Dust must be kept out of three open bearing bores on a linear axis. Each bore is 19 mm in diameter in an anodised aluminium block. A circlip lies inside it, with its outer face 2.95 mm below the block's side, and the shaft ends deeper still. Nothing may stand proud of the side, since other equipment is mounted close by. There is no load beyond vibration, but a fitter must be able to take the cover out with a simple hand tool and put it back many times without harming the bore. With three on each axis we need 900 a year.

There is no room for screws in 2.95 mm, and a pressed cap would wear the bore each time it came out. So the cap slides in with 0.1 mm of play and is held by the squeeze of an O-ring, which also seals it.

It is a disc 18.9 mm across and 2.95 mm thick, so it rests on the circlip and ends flush with the block. The O-ring groove is 17.3 mm in diameter and 1.3 mm wide. A 1 mm cord has 0.85 mm of height there, a squeeze of 15%.

To pull it, a small notch near the rim is cut leaning at 45 degrees, which gives a hook an undercut to catch. The disc is turned, grooved and parted from 6061-T6 bar in one set-up, notched in soft jaws and anodised. The edges have 0.3 mm chamfers that lead it into the bore.

CAD program (CadQuery, mm):

```python
"""Bearing cap. Pushed in up to the circlip and held by its O-ring; a hook in its notch pulls it out."""

import cadquery as cq

BEAM_W = 40
BEARING_D = 19
BEARING_W = 5
CLIP_GROOVE_W = 1.1
CLIP_T = 1
LEAD_IN = 0.3
CAP_PLAY, CAP_GROOVE_D, CAP_GROOVE_W = 0.1, 17.3, 1.3  # squeezes the O-ring by 15%
PRY_AT, PRY_L, PRY_W, PRY_DEPTH, PRY_ANGLE = 7, 4, 2, 2, 45  # undercut notch at the cap's rim, for a hook
PULLEY_W = 16
HUB_L = 3
BEARING_Y = PULLEY_W / 2 + HUB_L
CLIP_Y = BEARING_Y + BEARING_W
CLIP_PLAY = (CLIP_GROOVE_W - CLIP_T) / 2
CAP_T = BEAM_W / 2 - CLIP_Y - CLIP_PLAY - CLIP_T

groove = (
    cq.Workplane("XY")
    .workplane(offset=-CAP_T / 2)
    .circle(BEARING_D / 2)
    .circle(CAP_GROOVE_D / 2)
    .extrude(CAP_GROOVE_W / 2, both=True)
)
notch = (
    cq.Workplane("XY", origin=(PRY_AT, 0, 0))
    .transformed(rotate=(0, PRY_ANGLE, 0))
    .slot2D(PRY_L, PRY_W, 90)
    .extrude(PRY_DEPTH, both=True)
)
cap = (
    cq.Workplane("XY")
    .circle((BEARING_D - CAP_PLAY) / 2)
    .extrude(-CAP_T)
    .edges("%CIRCLE")
    .chamfer(LEAD_IN)
    .cut(groove)
    .cut(notch)
)

result = cap
```
